The canopy of a doll's bed hangs from a level 6 mm wire arm, and this cloth piece joins the two; 10,000 are needed a year, and it has to slide off along the wire for washing. Taking the arm's axis and the canopy's front end as datums, the wire turns down into its upright 215 mm back, a pleated ruffle 220 mm long and 5 mm thick stands on top with its lower edge 3 mm above the axis, and a veil is sewn to both sides with its top edge 10 mm below the axis, each seam needing a 10 mm lap. A child may tug the veil with 66.8 N.

One strip of cloth, folded up round the arm, makes tunnel and seams together. The fold lies 20 mm below the axis, which gives the veil its 10 mm lap on both sides. The two top edges reach 13 mm above the axis and take 10 mm of the ruffle between them.

Round the wire the tunnel is 8.5 mm wide inside, so it slides along 6 mm wire. Below the wire the sides close to 5 mm apart. Limp cloth would still open for the wire; it is the weight of the header and veil, hanging from the arm, that keeps the arm up in its tunnel.

The header is 220 mm long, like the ruffle, so its rear end would run into the upright. A notch 12 mm long, from 5 mm below the axis downward, lets the wire pass.

The notch leaves 208 mm of the veil's seam on each side. Shared along both sides, the tug is 66.8 / 416 = 0.16 N per mm of seam. A child pulls on one handful, though: if 50 mm of one side takes it all, that is 66.8 / 50 = 1.3 N per mm, and the seam must be sewn to hold this. The strip is cut flat, notched, overlocked and folded.

The model, in OpenSCAD:

```openscad
// Header.

$fn = 96;

ROD_D = 6;
ARM_Z = 778;
CLOTH = 0.5;
SEAM = 10;
PRESSED_R = 2;
PLEAT_IN = 108;
PLEAT_OUT = 38;
PLEAT_TIP = sin((PLEAT_IN + PLEAT_OUT) / 2) / cos((PLEAT_IN - PLEAT_OUT) / 2) - 1;
RUFFLES = 11;
RUFFLE_PITCH = 20;
RUFFLE_T = RUFFLE_PITCH / (tan(PLEAT_OUT) - tan(PLEAT_IN)) - 2 * PLEAT_TIP * PRESSED_R;
HEADER_L = RUFFLES * RUFFLE_PITCH;
HEADER_Z = 758;
SEAM_X = RUFFLE_T / 2 + CLOTH;
TUNNEL_W = 9;
TUNNEL_TOP = 2;
TUNNEL_LOW = -5;
TUNNEL_SLOPE = 30;
HEADER_NOTCH = 12;  // the lower seam stops short of the rod's upright

eps = 0.01;

// The middle of the cloth about the arm, which lies along z, from the header's
// rear end at z = 0 to the canopy's front end; y is up. It closes above the
// upper seam, where the cloth is trimmed.
module header_line() {
    wall = TUNNEL_W / 2;
    rise = (wall - SEAM_X) / tan(TUNNEL_SLOPE);
    half = [
        [SEAM_X, HEADER_Z - ARM_Z],
        [SEAM_X, TUNNEL_LOW - rise],
        [wall, TUNNEL_LOW],
        [wall, TUNNEL_TOP],
        [SEAM_X, TUNNEL_TOP + rise],
        [SEAM_X, ROD_D / 2 + 2 * SEAM]
    ];
    points = concat(half, [for (i = [len(half) - 1 : -1 : 0]) [-half[i][0], half[i][1]]]);

    offset(r = PRESSED_R) offset(delta = -PRESSED_R)
        offset(r = -PRESSED_R) offset(delta = PRESSED_R)
            polygon(points);
}

module trim() {
    translate([-TUNNEL_W, ROD_D / 2 + SEAM, -eps])
        cube([2 * TUNNEL_W, 2 * SEAM, HEADER_L + 2 * eps]);
}

module notch() {
    translate([-TUNNEL_W, TUNNEL_LOW - (ARM_Z - HEADER_Z), -eps])
        cube([2 * TUNNEL_W, ARM_Z - HEADER_Z, HEADER_NOTCH + eps]);
}

difference() {
    linear_extrude(height = HEADER_L)
        difference() {
            offset(delta = CLOTH / 2) header_line();
            offset(delta = -CLOTH / 2) header_line();
        }
    trim();
    notch();
}
```
